This is the body of a 67 g toy quadcopter, and its crash cushion in 1.5 m drops. Measure from the middle of the four rotors on the wing's underside, x along the span, y aft, z up. Propellers of 53 mm turn at (0, ±51) and (±44, 0), with their blades at heights from about z = -0.3 to 8.1. A plastic frame lies against the underside; its two posts, 4.6 mm thick at the foot and 3.8 mm at the top, rise to z = 24.7 at (0, -18) and (0, 17). Plastic guards 1.1 mm thick clamp the wing from above, with 3.6 mm bosses reaching down to z = 0 at (±10, -85) and (±33.5, 51). They rest on the posts' tops with round eyes, 9.9 mm across in front and 5.4 mm behind. Under the rear guard hangs a tail light, its board's underside at z = 13.6. Its plug enters from below at (0, 88), and its two 0.6 mm leads leave the frame at about (36, 56) and need a way under the tail to the plug. Wires over the circuit board need room up to z = 8 within x = ±10 and y = ±14, except close to the posts. The wing may span 360 mm, be 220 mm long and weigh 10 g; 100,000 are needed a year.

The wing must be light, and crush and recover. Solid expanded polypropylene beads at 30 g/l do both: about 225 cm³ weighs 7 g. It is steam moulded in one piece in a two-part mould, parted at the flat underside, with 2.5° of draft round the outline.

The swept outline spans 325 mm. Four round ducts, 56.6 mm across at the bottom and opening upward, clear the tips by about 1.8 mm and leave about 10 mm of foam between neighbours. A central hump rises to about 26.9 mm in the guards' bed, so foam holds the posts up to their tops. Collars 14 mm across stay round the posts where the pocket over the board would otherwise thin them. The ducts cut into these collars, though, and beads fill a wall under about 3 mm poorly: 3.4 mm of foam is left beside the rear post, but only 2.4 mm would be left between the front post and its duct. That wall is left out, so the front post's hole is open to the duct over the post's full width. The post still stands about 4 mm clear of the blade tips, with at least 4.6 mm of foam behind it and at its sides. In a nose-first crash the frame pushes forward on the foam ahead of the rear post instead. That pocket keeps about 5 mm of foam towards the ducts. The guards lie in beds 0.6 mm deep, which stop them from sliding, and their bosses pass through tapered holes.

CAD program (FreeCAD, mm):

```python
"""Wing. Solid bead foam."""

import math
import FreeCAD as App
import Part
from FreeCAD import Vector

ROTOR_X, ROTOR_Y = 44, 51
DUCT_D = 57
ROTORS = {
    "front": (0, -ROTOR_Y, -3, 270, "CW", 157),
    "left": (ROTOR_X, 0, 0, 0, "CCW", 85),
    "rear": (0, ROTOR_Y, 3, 90, "CW", 107),
    "right": (-ROTOR_X, 0, 0, 180, "CCW", 147),
}
ROTOR_AT = [r[:2] for r in ROTORS.values()]
POST_Y = (-18, 17)  # the two spine screws
POST_TOP = 24.7
NOSE_GEAR_Y = -84.5
LUG_X = 33.5  # lugs of the rear cage, with the rear gear under them
NOSE_SCREWS = [(-10, -85), (10, -85)]
BOSS_D = 3.6
SPAN = 325
NOSE_Y, NOSE_R, TAIL_Y = -104, 4, 97
CRANK = (92, -7)
WING_PLAN = [(0, NOSE_Y), CRANK, (SPAN / 2, 56.5), (SPAN / 2, 81), (65, 57), (44, 78), (34, 76), (28, 73), (0, TAIL_Y - 0.6)]
FOAM_DRAFT = 2.5
CHORD_STATIONS = (0, 0.06, 0.15, 0.32, 0.6, 1)
WING_ROWS = [
    (0, -107, 101, (3.2, 4.6, 6.8, 11.4, 15.8, 14.0)),
    (44, -61, 91, (3.3, 6.8, 10.0, 13.2, 15.5, 12.8)),
    (92, -11, 78, (3.0, 5.8, 9.0, 12.1, 13.4, 11.8)),
    (128, 22, 78, (3.0, 5.1, 7.8, 10.6, 12.1, 11.4)),
    (164, 55, 85, (3.0, 4.5, 6.4, 8.9, 10.4, 10.4)),
]
HUMP_ROWS = [(-78, 9, 11.4), (-69, 14.2, 15), (-59, 18.3, 18), (-49, 21.4, 20.5), (-38, 24.0, 23.5), (-28, 25.8, 25.5), (-18, 27.0, 26.5), (-6, 27.5, 26.5), (6, 27.2, 26.5), (17, 26.3, 26.5), (27, 24.4, 26.5), (35, 20.5, 26)]
SHOULDER_PLAN = [(24, 38), (42.5, 47), (43, 59), (33.5, 75.4), (24, 72)]
SHOULDER_FOOT, SHOULDER_SLOPE = 12, 20
STUB_ROWS = [(62, 34, 49, 13.4, 3), (75, 33.6, 47.6, 14.2, 3.6), (87.4, 36.6, 46, 11.6, 2.6)]
TAIL_RISE = ((62, 0), (100, 9))  # y, z: the underside sweeps up behind the rear gear
EDGE_RISE, EDGE_RAMPS = 5, (-12, -5, 78, 93)  # and under the trailing edge: measured along it from the kink
PANEL = [(49.5, 41), (84, 7.8), (155.7, 59.7), (155.7, 73)]
PANEL_RIBS = [((80.8, 50.3), (106.3, 24.3)), ((107.4, 58.2), (128.1, 40)), ((132.1, 65.7), (147.3, 53.9))]
EDGE_GROOVES = [((54.3, -23), (58.1, -43.5)), ((70.5, 0.4), (86, -14.5))]
GROOVE_W, GROOVE_DEPTH = 1.7, 0.7
HUMP_LINE_X, HUMP_LINE_L, HUMP_LINE_W = 8.6, 38, 0.8
POCKET, POCKET_ROOF, POCKET_KEEL = (27.4, 32), 5, (12, 7)  # room over the flight board; its roof is thicker under the spine
FOAM_WALL, POST_COLLAR_D = 5, 14  # foam that stays between the pocket and the ducts, and round the posts
LEAD_WAY_W, LEAD_WAY_X = 1.3, LUG_X + 2.6  # the light's two leads run on a strut of the frame, then under the wing's tail
LEAD_GROOVE_DEPTH, LEAD_GROOVE_INSET = 1.8, 3.6
PLUG_WELL = (6.4, 4.6)  # through the tail, to the light's socket
GUARD_T, GUARD_PROUD = 1.1, 0.5
GUARD_SUNK = GUARD_PROUD - GUARD_T
SKIRT_PROUD = 0.3
RIM_OUT = 30.9
CAP_END = [(41, -63), (34, -58), (30.6, -50)]
SPINE_W = (7.4, 9.4, 6, 5.4)  # at the nose, over the hump, just inside the rear rim, at the tail
EYE_D = 9.9
REAR_EYE_D = 5.4  # on the rear post
DECK_TOP, DECK_RAMP = 17.6, (39.5, 43.5)
LUG_D = 4.6
LATTICE_END = (28.8, 73)
LIGHT_SEAT = 13.6
LIGHT_W = 4
LIGHT_INSET = 1.1
TAIL_SWEEP = math.degrees(math.atan2(TAIL_Y - LATTICE_END[1], LATTICE_END[0]))
STUD_AT = 32.8
STUD_Y = 84.5
STUD_HEAD = (2.6, 0.6)
LIGHT_SOCKET_Y = 88
POST_D = (4.6, 3.8)
GEAR_AT = {"nose": (0, NOSE_GEAR_Y), "left": (LUG_X, ROTOR_Y), "right": (-LUG_X, ROTOR_Y)}
UP = Vector(0, 0, 1)


def both_sides(half):
    """A closed outline from its +x half."""
    return [*half, *[(-x, y) for x, y in reversed(half) if x > 0]]


def mirrored(points):
    return [points, [(-x, y) for x, y in reversed(points)]]


def across(shape):
    """The shape's mirror image on the other side of the craft."""
    return shape.mirror(Vector(0, 0, 0), Vector(1, 0, 0))


def polygon(points):
    return Part.makePolygon([*points, points[0]])


def rectangle(width, length, y=0):
    w, h = width / 2, length / 2
    return [(-w, y - h), (w, y - h), (w, y + h), (-w, y + h)]


def corners(points, radii, inset=0):
    """Start, middle, end, centre and turn of each corner of an anticlockwise outline, drawn in by inset."""
    found = []
    count = len(points)
    for i, radius in enumerate(radii):
        before, at, after = (Vector(*points[j % count], 0) for j in (i - 1, i, i + 1))
        n1 = UP.cross((at - before).normalize())
        n2 = UP.cross((after - at).normalize())
        miter = (n1 + n2) * (1 / (1 + n1.dot(n2)))
        turn = math.degrees(math.atan2(n1.cross(n2).z, n1.dot(n2)))
        if radius == 0 and turn >= 0:  # stays sharp
            p = at + miter * inset
            found.append((p, p, p, p, turn))
        else:
            centre, r = at + miter * radius, radius - inset
            found.append((centre - n1 * r, centre - (n1 + n2).normalize() * r, centre - n2 * r, centre, turn))
    return found


def outline(points, radii, z=0, inset=0):
    """A closed wire with rounded corners."""
    found = corners(points, radii, inset)
    edges = []
    for this, following in zip(found, found[1:] + found[:1]):
        start, middle, end = this[:3]
        if (end - start).Length > 1e-6:
            edges.append(Part.Arc(start, middle, end).toShape())
        edges.append(Part.makeLine(end, following[0]))
    return Part.Wire(edges).translated(Vector(0, 0, z))


def tapered(points, radii, z, height, taper):
    """A block with drafted sides, narrower at the top."""
    inset = height * math.tan(math.radians(taper))
    foot, top = Vector(0, 0, z), Vector(0, 0, z + height)
    low, high = corners(points, radii), corners(points, radii, inset)
    faces = [Part.Face(outline(points, radii, z)), Part.Face(outline(points, radii, z + height, inset))]
    for i in range(len(points)):
        j = (i + 1) % len(points)
        faces.append(Part.Face(polygon([low[i][2] + foot, low[j][0] + foot, high[j][0] + top, high[i][2] + top])))
        if (high[i][2] - high[i][0]).Length > 1e-6:
            side = Part.makeLine(low[i][0] + foot, high[i][0] + top)
            faces.append(side.revolve(low[i][3], UP, low[i][4]))
    return Part.Solid(Part.Shell(faces))


def stroke(a, b, width):
    """A bar with round ends from a to b."""
    a, b = Vector(*a, 0), Vector(*b, 0)
    along = (b - a).normalize() * (width / 2)
    side = UP.cross(along)
    return Part.Face(Part.Wire([
        Part.makeLine(a - side, b - side),
        Part.Arc(b - side, b + along, b + side).toShape(),
        Part.makeLine(b + side, a + side),
        Part.Arc(a + side, a - along, a - side).toShape(),
    ]))


def closed(curve, floor):
    """The curve, closed by lines down to a floor."""
    a, b = curve.StartPoint, curve.EndPoint
    corner_points = [b, Vector(b.x, b.y, floor), Vector(a.x, a.y, floor), a]
    return Part.Wire([curve.toShape(), *(Part.makeLine(p, q) for p, q in zip(corner_points, corner_points[1:]))])


def arch(y, crest, half, foot):
    """A parabola across the craft."""
    curve = Part.BezierCurve()
    curve.setPoles([Vector(-half, y, foot), Vector(0, y, 2 * crest - foot), Vector(half, y, foot)])
    return curve


def column(face, z0=-2, z1=34):
    return face.translated(Vector(0, 0, z0)).extrude(Vector(0, 0, z1 - z0))


def pin(at, z0, d0, z1, d1):
    """A tapered round from z0 up to z1."""
    return Part.makeCone(d0 / 2, d1 / 2, z1 - z0, Vector(*at, z0))


def duct(at, r0, r1, height):
    """A tapered round about a rotor's axis."""
    cone = Part.makeCone(r0, r1, height, Vector(*at, 0))
    cone.rotate(Vector(*at, 0), UP, 33)
    return cone


def wedge(lower, upper):
    """A block between two rectangles, each (x0, x1, y0, y1, z)."""
    return Part.makeLoft([polygon([Vector(x0, y0, z), Vector(x1, y0, z), Vector(x1, y1, z), Vector(x0, y1, z)]) for x0, x1, y0, y1, z in (lower, upper)], True, True)


def tail_edge(side, along, inset):
    """A point by the tail's V, measured from its tip."""
    a = math.radians(TAIL_SWEEP)
    return (side * (along * math.cos(a) - inset * math.sin(a)), TAIL_Y - along * math.sin(a) - inset * math.cos(a))


LIGHT_STUDS = [(0, STUD_Y), *[tail_edge(side, STUD_AT, LIGHT_INSET + LIGHT_W / 2) for side in (-1, 1)]]
LEAD_GROOVE = [(LEAD_WAY_X, ROTOR_Y + 2), tail_edge(1, 50, LEAD_GROOVE_INSET), tail_edge(1, 6, LEAD_GROOVE_INSET)]


def aerofoil(rise):
    """The wing's top over a deep floor, larger than the plan."""
    sections = []
    for x, y0, y1, heights in WING_ROWS:
        curve = Part.BSplineCurve()
        curve.interpolate(Points=[Vector(x, y0 + f * (y1 - y0), z + rise) for f, z in zip(CHORD_STATIONS, heights)], Parameters=[float(f) for f in CHORD_STATIONS])
        sections.append(closed(curve, -6))
    half = Part.makeLoft(sections, True, False, False, 8)
    return half.fuse(across(half))


def planform():
    points = both_sides(WING_PLAN)
    radii = [0] * len(points)
    for i, (x, y) in enumerate(points):
        if y == NOSE_Y:
            radii[i] = NOSE_R
        elif abs(x) > SPAN / 2 - 1:
            radii[i] = 2
        elif x == 0:
            radii[i] = 3.2
    return tapered(points, radii, 0, 20, FOAM_DRAFT)


def hump(rise):
    return Part.makeLoft([closed(arch(y, crest + rise, half + 1.4 * rise, 0), -3) for y, crest, half in HUMP_ROWS], True, False, False, 8)


def nose_form(rise, inset):
    """Wing and hump, raised by rise and drawn in at the leading edge by inset."""
    plan = planform().translated(Vector(0, inset * math.dist(CRANK, (0, NOSE_Y)) / CRANK[0], 0))
    return aerofoil(rise).common(plan).fuse(hump(rise))


def deck(rise):
    """The level on which the lugs and the lattice lie."""
    top, (foot, edge) = DECK_TOP + rise - GUARD_PROUD, (y - (rise - GUARD_PROUD) / 2 for y in DECK_RAMP)
    profile = [(foot, -3), (TAIL_Y + 12, -3), (TAIL_Y + 12, top), (edge, top), (foot, top - 4)]
    return Part.Face(polygon([Vector(-55, y, z) for y, z in profile])).extrude(Vector(110, 0, 0))


def nose_footprint(gap):
    """Cap and front rim, as they lie on the foam."""
    right = [Vector(x + gap, y + gap, 0) for x, y in CAP_END]
    left = [Vector(-p.x, p.y, 0) for p in reversed(right)]
    cap = Part.Face(Part.Wire([
        Part.Arc(*right).toShape(),
        Part.makeLine(right[2], Vector(0, CAP_END[2][1], 0)),
        Part.makeLine(Vector(0, CAP_END[2][1], 0), left[0]),
        Part.Arc(*left).toShape(),
        *Part.makePolygon([left[2], Vector(-CAP_END[0][0], NOSE_Y - 4, 0), Vector(CAP_END[0][0], NOSE_Y - 4, 0), right[0]]).Edges,
    ]))
    centre = Vector(0, -ROTOR_Y, 0)
    rim = Part.Face(Part.Wire([Part.Circle(centre, UP, RIM_OUT + gap).toShape()]))
    rim.rotate(centre, UP, -90)  # the seam lies within the cap
    return [cap, rim]


def tail_spine_plan(gap=0):
    wide, neck, narrow = (w / 2 + gap for w in SPINE_W[1:])
    points = both_sides([(wide, POST_Y[0]), (wide, 19), (neck, 27), (narrow, 79), (narrow / 2, 83.5)])
    points = [Vector(x, y, 0) for x, y in points]
    front = Part.Arc(points[-1], Vector(0, POST_Y[0] - wide, 0), points[0]).toShape()
    return Part.Face(Part.Wire([*Part.makePolygon(points).Edges, front]))


def tail_footprint(gap):
    """Rear rim and lugs, as they lie on the foam."""
    rim, lug, blend = RIM_OUT + gap, LUG_D / 2 + gap, 2 - gap
    y = lug + blend
    x = math.sqrt((rim + blend) ** 2 - y**2)
    centre = Vector(x, y, 0)
    inward = Vector(-x, -y, 0).normalize()
    touch = centre + inward * blend
    middle = centre + (inward + Vector(0, -1, 0)).normalize() * blend
    edges = [
        Part.Arc(Vector(LUG_X, -lug, 0), Vector(LUG_X + lug, 0, 0), Vector(LUG_X, lug, 0)).toShape(),
        Part.makeLine(Vector(LUG_X, lug, 0), Vector(x, lug, 0)),
        Part.Arc(Vector(x, lug, 0), middle, touch).toShape(),
        Part.Arc(touch, Vector(0, rim, 0), Vector(-touch.x, touch.y, 0)).toShape(),
        Part.Arc(Vector(-touch.x, touch.y, 0), Vector(-middle.x, middle.y, 0), Vector(-x, lug, 0)).toShape(),
        Part.makeLine(Vector(-x, lug, 0), Vector(-LUG_X, lug, 0)),
    ]
    edges += [e.rotated(Vector(0, 0, 0), UP, 180) for e in edges]
    return Part.Face(Part.Wire(edges)).translated(Vector(0, ROTOR_Y, 0))


def lattice_plan(gap):
    x, y = LATTICE_END
    points = both_sides([(0, 66), (x - 4 + gap, 66), (x + gap, y + gap), (0, TAIL_Y + 2 * gap)])
    return Part.Face(outline(points, [0, 0, 0, 3, 0, 0]))


def tail_sweep():
    """What lies under the raised underside of the tail and the trailing edges."""
    (y0, z0), (y1, z1) = TAIL_RISE
    tip, kink = WING_PLAN[3:5]
    a, b, c, d = EDGE_RAMPS
    angle = math.degrees(math.atan2(tip[1] - kink[1], tip[0] - kink[0]))
    right = wedge((a, d, -9, 22, 0), (b, c, -8, 21, EDGE_RISE))
    left = across(right)
    for side, edge in ((1, right), (-1, left)):
        edge.Placement = App.Placement(Vector(side * kink[0], kink[1], 0), App.Rotation(UP, side * angle))
    return wedge((-66, 66, y0, y1 + 12, z0), (-64, 64, y1, y1 + 12, z1)).multiFuse([right, left])


def panel_lines():
    radii = (2.6, 2.6, 1.3, 1.3)
    outer = column(Part.Face(outline(PANEL, radii, inset=-GROOVE_W / 2)))
    inner = column(Part.Face(outline(PANEL, radii, inset=GROOVE_W / 2)))
    half = outer.cut(inner).multiFuse([column(stroke(a, b, GROOVE_W * 0.9)) for a, b in PANEL_RIBS + EDGE_GROOVES])
    return half.fuse(across(half)).removeSplitter()


def wing_pockets():
    """Pocket over the flight board, holes for the posts, groove and well for the light's lead and plug"""
    first, second = (column(stroke(a, b, LEAD_WAY_W), 0) for a, b in zip(LEAD_GROOVE, LEAD_GROOVE[1:]))
    (y0, z0), (y1, z1) = ((y, z + LEAD_GROOVE_DEPTH) for y, z in TAIL_RISE)
    profile = [(ROTOR_Y, 0), (y1, 0), (y1, z1), (y0, z0), (ROTOR_Y, z0)]
    under_roof = Part.Face(polygon([Vector(-2 * LUG_X, y, z) for y, z in profile])).extrude(Vector(4 * LUG_X, 0, 0))
    groove = first.fuse(second).common(under_roof)

    pocket = tapered(rectangle(*POCKET), [3] * 4, 0, 24, 1)
    draft = 24 * math.tan(math.radians(1))
    for at in ROTOR_AT:
        wall = DUCT_D / 2 + FOAM_WALL
        pocket = pocket.cut(duct(at, wall, wall + draft, 24))
    for y in POST_Y:
        pocket = pocket.cut(pin((0, y), 0, POST_COLLAR_D, 24, POST_COLLAR_D + 2 * draft))
    pocket = pocket.common(hump(-POCKET_ROOF))
    half = POCKET_KEEL[0] / 2
    pocket = pocket.cut(wedge((-half, half, -24, 24, 10), (-half - 0.6, half + 0.6, -24, 24, 30)).cut(hump(-POCKET_KEEL[1])))

    posts = [pin((0, y), 0, POST_D[0] + 0.1, POST_TOP + 0.5, POST_D[1] + 0.1) for y in POST_Y]
    foot, top = (d / 2 for d in POST_D)  # the front hole is open to the duct, as beads would fill the thin wall between them poorly
    slot = wedge((-foot, foot, -ROTOR_Y, POST_Y[0], 0), (-top, top, -ROTOR_Y, POST_Y[0], POST_TOP + 0.5))
    well = rectangle(*PLUG_WELL, LIGHT_SOCKET_Y)
    plug = Part.makeLoft([outline(well, [1.2] * 4, LIGHT_SEAT), outline(well, [1.2] * 4, 0, -LIGHT_SEAT * math.tan(math.radians(FOAM_DRAFT)))], True, True)
    return pocket.multiFuse([*posts, slot, groove, plug])


def wing_spine_seats():
    """Seats for the spine's bosses"""
    return pin((0, POST_Y[0]), POST_TOP, SPINE_W[1] + 0.8, 32, SPINE_W[1] + 1.2).multiFuse([
        pin((0, POST_Y[0] + EYE_D / 2), POST_TOP, 3, 32, 3.6),  # clears the nose guard's gate
        pin((0, POST_Y[1]), POST_TOP, REAR_EYE_D + 0.4, 32, REAR_EYE_D + 1),
    ])


reach = (HUMP_LINE_L - HUMP_LINE_W) / 2
lines = [column(stroke((x, -reach), (x, reach), HUMP_LINE_W)) for x in (-HUMP_LINE_X, HUMP_LINE_X)]
beds = [column(plan, -1) for plan in [*nose_footprint(0.2), tail_spine_plan(0.2), tail_footprint(0.2)]]
beds = beds[0].multiFuse(beds[1:]).removeSplitter()
# the foam that stays under the guards
kept = nose_form(GUARD_SUNK, GUARD_T - SKIRT_PROUD).fuse(deck(GUARD_SUNK))

wing = nose_form(0, 0).common(Part.makeBox(400, 300, 60, Vector(-200, -150, 0)))
for plan in mirrored(SHOULDER_PLAN):
    wing = wing.fuse(tapered(plan, [2.6] * 5, SHOULDER_FOOT, DECK_TOP - 0.2 - SHOULDER_FOOT, SHOULDER_SLOPE))
for side in (-1, 1):
    sections = []
    for y, x0, x1, top, bevel in STUB_ROWS:
        section = [(x0, 0), (x1, 0), (x1 - 0.3, top - bevel), (x1 - bevel, top), (x0 + bevel, top), (x0 + 0.3, top - bevel)]
        sections.append(polygon([Vector(side * x, y + (top - z) / 30, z) for x, z in section]))
    wing = wing.fuse(Part.makeLoft(sections, True, True))
wing = wing.removeSplitter()
wing = wing.cut(tail_sweep())
# Panel lines
wing = wing.cut(panel_lines().cut(aerofoil(-GROOVE_DEPTH)))
lowered = hump(-GROOVE_DEPTH / 2)
for line in lines:
    wing = wing.cut(line.cut(lowered))
# Ducts
for at in ROTOR_AT:
    wing = wing.cut(duct(at, DUCT_D / 2 - 0.2, DUCT_D / 2 + 0.35, 31))
# Beds for the guards and the light board, holes for the guards' bosses
wing = wing.cut(beds.cut(kept))
wing = wing.cut(column(lattice_plan(0.3), LIGHT_SEAT))
for at in [*NOSE_SCREWS, GEAR_AT["left"], GEAR_AT["right"]]:
    wing = wing.cut(pin(at, 0, BOSS_D + 0.1, 18, BOSS_D + 0.7))
wing = wing.cut(wing_spine_seats())
wing = wing.cut(wing_pockets())
for at in LIGHT_STUDS:
    wing = wing.cut(pin(at, LIGHT_SEAT - STUD_HEAD[1] - 0.3, STUD_HEAD[0] + 0.4, LIGHT_SEAT, STUD_HEAD[0] + 0.8))

result = wing.removeSplitter()
Part.show(result)
```
